- Stiffens the root of a long gripping arm. Two share the load at each arm.
- The root is a flange, 204 high and 15 thick, with the arm's side cheek standing square on it. Datum: the flange's front face and its free edge. The cheek's face is 99 from that edge. The cheek is 6 thick, and the arm's second cheek stands 60 beyond it.
- M12 bolts with 24 mm washers hold the flange at 22 and 72 from the edge, in three rows 76 apart. A socket must reach them all.
- Pallets may come as close as 52 in front of the flange.
- Worst load: an arm that jams while opening turns the flange about its upright axis with 2,600 N m (3,010 N at 864 mm).
- Yearly number: 24.

Without help the flange would yield: 2,600 N m over 204 x 15² / 6 = 7,650 mm3 is 340 MPa, and S235 gives way at 235. Two level ribs, standing on edge on the flange, bring this to about 173 MPa.

Ribs that end at the first cheek are not enough. Between the two cheeks they leave the flange bare, and just past the first it still bears about 2,480 N m: 324 MPa, so it yields there. Each rib therefore runs on through a slot in the first cheek, which brings the 324 MPa to about 165. It stops 8 mm short of the second cheek, to clear that one's weld; there the bare flange bears no more than 433 N m, or 57 MPa.

The slots are asked of the cheek's designer: two in the first cheek, midway between the bolt rows, 9 mm wide and 46 deep, open toward the flange. They leave 186 mm of the cheek standing on the flange. The jammed arm loads it there with 39 kN (2,600 N m over the 66 mm between the cheeks' centres), which is 35 MPa.

Each rib is laser-cut from 8 mm S235 and welded to flange and cheek. Midway between two bolt rows it keeps 34 mm from the bolts' axes, enough for a socket.

The depth is 45 mm at the cheek, as much as the pallets allow with 7 mm to spare. Toward the free edge the moment fades, so the rib tapers to 20 mm. From 20 mm before the first cheek to its other end it stays at full depth. Flange, first cheek and ribs are tacked together before any of them is welded, so no weld stands in a rib's way, and all their welds are run before the second cheek goes on.

The model, in CadQuery:

```python
"""Root rib."""

import cadquery as cq

ARM_X = 760
ARM_W = 60
ROOT_IN = 625
CHEEK_T = 6
RIB_T = 8
RIB_DEPTH = 45
RIB_LAND = 20
END_GAP = 8  # clears the second cheek's weld

reach = ARM_X - ARM_W / 2 - CHEEK_T - ROOT_IN  # to the first cheek
end = reach + CHEEK_T + ARM_W - END_GAP  # through its slot, and on toward the second

result = (
    cq.Workplane("XY")
    .polyline([(0, 0), (end, 0), (end, RIB_DEPTH), (reach - RIB_LAND, RIB_DEPTH), (0, RIB_LAND)])
    .close()
    .extrude(RIB_T / 2, both=True)
)
```
